A servo motor has to drive a reducer whose input hub lies beyond the end of the motor's own shaft. This part links them. Distances are from the motor's face.

- Motor shaft: 22 mm diameter, 50 long, with a 6 mm key from 20.5 to 45.5 and an M6 thread in its end.
- Reducer hub: 22 mm bore with a 6 mm keyway, from 58 to 86, its keyway in line with the motor's key.
- A lip seal for a 42 mm shaft runs from 11 to 23. Grease lies on the reducer's side and must not reach the motor.
- Torque 8.3 N m, 20.5 at peak, in both directions; up to 4,800 rpm.
- It must come off with the motor.
- 1,000 a year.

The seal decides the surface: at 4,800 rpm a 42 mm track runs at about 10.6 m/s, so it has to be hard and ground. I turn the shaft from 16MnCr5, case harden it, and grind track, bore and front spigot together.

The track's front edge is pushed through the seal whenever the motor goes in. A plain 0.5 mm chamfer would start at 41 mm, where the lip wants about 38.5 mm so that it isn't nicked. So a 20 degree cone leads the lip up, from 38.4 mm across at 56 to 42 mm at 51, and the corner where it meets the track is polished round after grinding.

The rear is a 42 mm sleeve over the motor's shaft. Its keyway is blind, so a 4 mm relief, 29 mm across, gives the slotting tool room to end its stroke. That still leaves 6.5 mm of wall.

The front is a 21.96 mm spigot that slides into the reducer's hub, with a seat for a 6 x 20 key. Counting only the 18.5 mm circle left beside that seat, peak torque gives about 17 MPa.

An M6 screw through the middle draws the shaft onto the motor, so both come out together. A copper ring goes under its head, because grease could otherwise creep through the bore past the lip seal.

The model, in build123d:

```python
"""Elbow input shaft."""

import math
from collections import namedtuple
from build123d import *

LEAD_IN = 0.5
RAMP_L, RAMP_RISE = 3, 1.1  # 20 degree lead-in of a bore that an O-ring enters, ISO 3601-2
CHIP_ROOM = 4  # width of the groove that a blind keyway runs out into
DRILL_POINT = 0.18  # of the diameter: a carbide drill of 140 degrees
SLIP = 0.04  # off the diameter of a pilot or a sliding shaft
COUNTERBORE = {4: 8, 5: 10, 6: 11, 8: 14.5, 10: 17.5, 12: 20, 16: 26}
SIDES = {"+X": (1, 0, 0), "-X": (-1, 0, 0), "+Y": (0, 1, 0), "-Y": (0, -1, 0), "+Z": (0, 0, 1), "-Z": (0, 0, -1)}
Pocket = namedtuple("Pocket", "name side mouth floor centre d corners cored fit ramp", defaults=(None, 0, False, False))
Track = namedtuple("Track", "name side mouth floor centre r width start end")  # a round-ended groove along an arc
Turned = namedtuple("Turned", "outside inside grooves reliefs", defaults=((), (), ()))  # (d, z) points; grooves outside and reliefs inside: (root d, z from, z to)
Key = namedtuple("Key", "shaft width length middle")  # a round-ended feather key, on the +x side
KEY_DEPTHS = {4: (4, 2.5), 5: (5, 3), 6: (6, 3.5), 8: (7, 4), 10: (8, 5)}  # width: height, depth in the shaft


def polar(r, angle, centre=(0, 0)):
    return centre[0] + r * math.cos(math.radians(angle)), centre[1] + r * math.sin(math.radians(angle))


def oblong(u0, u1, v0, v1, r=0):
    return [(u0, v0, r), (u1, v0, r), (u1, v1, r), (u0, v1, r)]


def point(side, level, spot=(0, 0)):
    """A spot on a face: (y, z) on an X face, (x, z) on a Y face, (x, y) on a Z face."""
    u, v = spot[:2]
    return {"X": (level, u, v), "Y": (u, level, v), "Z": (u, v, level)}[side[1]]


def facing(side, level=0, spot=(0, 0)):
    return Plane(point(side, level, spot), x_dir=(0, 1, 0) if side[1] == "X" else (1, 0, 0), z_dir=SIDES[side])


def along(side, level=0, spot=(0, 0), spin=0):
    """Where a round piece lies whose z points to that side."""
    return facing(side, level, spot).location * Rot(0, 0, spin)


def flat(name, side, mouth, floor, corners):
    return Pocket(name, side, mouth, floor, None, 0, corners)


def steps(start, *lands):
    """Lands (diameter, end) one after the other, as (d, z) points."""
    ends = [start, *(end for _, end in lands)]
    return [(d, z) for k, (d, _) in enumerate(lands) for z in ends[k:k + 2]]


def key_floor(key):
    return key.shaft / 2 - KEY_DEPTHS[key.width][1]


def key_roof(key):
    return key_floor(key) + KEY_DEPTHS[key.width][0] + 0.3


def run_out(key, floor, mouth=-1):
    """The relief at the floor of a blind bore, deeper than its keyway, in which the slotting tool ends its stroke."""
    return math.ceil(2 * math.hypot(key_roof(key), key.width / 2)), *sorted((floor, floor + mouth * CHIP_ROOM))


Motor = namedtuple("Motor", "square plate body length spigot pcd screw key shaft_l draw power signal plug")  # power, signal: a socket's mouth and its way along z
ELBOW_MOTOR = Motor(130, 12, 185, 215, 110, 145, 8, Key(22, 6, 25, 33), 50, 6, (84, 0, -80, -1), (53, 0, -216, -1), "M23")
ELBOW_KEY = Key(22, 6, 20, 72)
# A 20 degree cone leads the seal's lip up to its track; the corner between them is polished round after grinding
ELBOW_INPUT = Turned([*steps(8, (42, 51)), (38.4, 56), *steps(56, (ELBOW_KEY.shaft - SLIP, 86))], steps(8, (22, 50), (6.6, 86)), reliefs=[run_out(ELBOW_MOTOR.key, ELBOW_MOTOR.shaft_l)])


def rounded_corners(corners):
    """For each corner of an outline: where its radius begins, its middle and its end."""
    for before, corner, after in zip([corners[-1], *corners], corners, [*corners[1:], corners[0]]):
        tip, r = Vector(*corner[:2]), corner[2] if len(corner) > 2 else 0
        back, on = (Vector(*before[:2]) - tip).normalized(), (Vector(*after[:2]) - tip).normalized()
        half = math.radians(back.get_angle(on)) / 2
        yield (tip + back * r / math.tan(half), tip + (back + on).normalized() * r * (1 / math.sin(half) - 1), tip + on * r / math.tan(half)) if r else (tip, None, tip)


def outline(corners):
    """A face from corners (u, v) or (u, v, radius)."""
    turns, edges = list(rounded_corners(corners)), []
    for (start, middle, end), (following, _, _) in zip(turns, turns[1:] + turns[:1]):
        if middle is not None:
            edges.append(Edge.make_three_point_arc(start, middle, end))
        if (following - end).length > 1e-5:
            edges.append(Edge.make_line(end, following))
    return Face(Wire(edges))


def plan(side, level, corners):
    """An outline laid on a face."""
    plane = facing(side, level)
    return plane * outline([(*tuple(plane.to_local_coords(Vector(point(side, level, c))))[:2], *c[2:]) for c in corners])


def prism(side, start, end, corners):
    return Solid.extrude(plan(side, start, corners), point(side, end - start))


def spun(corners, place=Location()):
    """A solid of revolution from corners (r, z)."""
    return place * Solid.revolve(Plane.XZ * outline(corners), 360, Axis.Z)


def cutters(cut):
    """What a hole pattern, a pocket or a track takes away."""
    if isinstance(cut, Track):
        def at(radius, angle, beyond=0):
            return point(cut.side, cut.floor, polar(beyond * cut.width / 2, angle + 90, polar(radius, angle, cut.centre)))

        walls = (cut.r - cut.width / 2, cut.r + cut.width / 2)
        sides = [Edge.make_three_point_arc(*(at(radius, angle) for angle in (cut.start, (cut.start + cut.end) / 2, cut.end))) for radius in walls]
        ends = [Edge.make_three_point_arc(at(walls[0], angle), at(cut.r, angle, beyond), at(walls[1], angle)) for angle, beyond in ((cut.start, -1), (cut.end, 1))]
        return [Solid.extrude(Face(Wire(sides + ends)), point(cut.side, cut.mouth - cut.floor))]
    if isinstance(cut, Pocket):
        if cut.corners:
            return [prism(cut.side, cut.mouth, cut.floor, cut.corners)]
        r, depth = cut.d / 2, abs(cut.mouth - cut.floor)
        length, rise = (RAMP_L, RAMP_RISE) if cut.ramp else (LEAD_IN, LEAD_IN)
        mouth = [(r, depth - length), (r + rise, depth)] if cut.fit else [(r, depth)]
        return [spun([(0, 0), (r, 0), *mouth, (0, depth)], along(cut.side, cut.floor, cut.centre))]
    wide, deep = (COUNTERBORE[cut.screw], cut.sink) if cut.sink else (cut.thread, cut.thread_depth)
    mouth = [(cut.d / 2, -deep), (wide / 2, -deep), (wide / 2, 6)] if wide else [(cut.d / 2, 6)]
    hole = spun([(0, -cut.depth - DRILL_POINT * cut.d), (cut.d / 2, -cut.depth), *mouth, (0, 6)])
    return [Plane(spot, z_dir=cut.out).location * hole for spot in cut.spots]


def machine(*cuts):
    """Takes faces, seats and holes out of the part that is being built."""
    for cut in cuts:
        add(cutters(cut), mode=Mode.SUBTRACT)


def half_section(shape):
    """(r, z) corners of a turned piece, with a lead-in on every square outside corner."""
    inside = shape.inside or [(0, shape.outside[0][1]), (0, shape.outside[-1][1])]
    if inside[-1][1] < shape.outside[-1][1]:
        inside = [*inside, (0, inside[-1][1]), (0, shape.outside[-1][1])]
    corners = [Vector(d / 2, z) for d, z in [*shape.outside, *inside[::-1]]]
    points = []
    for before, corner, after in zip([corners[-1], *corners], corners, [*corners[1:], corners[0]]):
        come, go = corner - before, after - corner
        if corner.X > 4.5 and come.cross(go).Z > 0 and abs(come.dot(go)) < 1e-6 and min(come.length, go.length) > 2.5 * LEAD_IN:
            points += [corner - come.normalized() * LEAD_IN, corner + go.normalized() * LEAD_IN]
        else:
            points.append(corner)
    return [(round(p.X, 4), round(p.Y, 4)) for p in points]


def turn(shape):
    """Revolves a turned piece's section and sinks its grooves."""
    revolve(Plane.XZ * outline(half_section(shape)), Axis.Z)
    for root, start, end in shape.grooves:
        revolve(Plane.XZ * outline(oblong(root / 2, root / 2 + 4, start, end)), Axis.Z, mode=Mode.SUBTRACT)
    for root, start, end in shape.reliefs:
        revolve(Plane.XZ * outline(oblong(0, root / 2, start, end)), Axis.Z, mode=Mode.SUBTRACT)


def key_seat(key):
    """The pocket for a key in its shaft."""
    return flat("key seat", "+X", key.shaft / 2 + 0.5, key_floor(key), oblong(-key.width / 2, key.width / 2, key.middle - key.length / 2, key.middle + key.length / 2, key.width / 2))


def bore_span(shape, key):
    """Where a hub's keyway begins and ends."""
    start, end = (z for d, z in shape.inside if abs(d - key.shaft) < 0.1)
    for _, near, far in shape.reliefs:
        start, end = (far, end) if near == start else (start, near)
    return start, end


def cut_keyway(shape, key):
    add(prism("+Z", *bore_span(shape, key), oblong(0, key_roof(key), -key.width / 2, key.width / 2)), mode=Mode.SUBTRACT)


shape = ELBOW_INPUT
motor = ELBOW_MOTOR
key = ELBOW_KEY

with BuildPart() as shaft:
    turn(shape)
    cut_keyway(shape, motor.key)
    machine(key_seat(key))

result = shaft.part
```
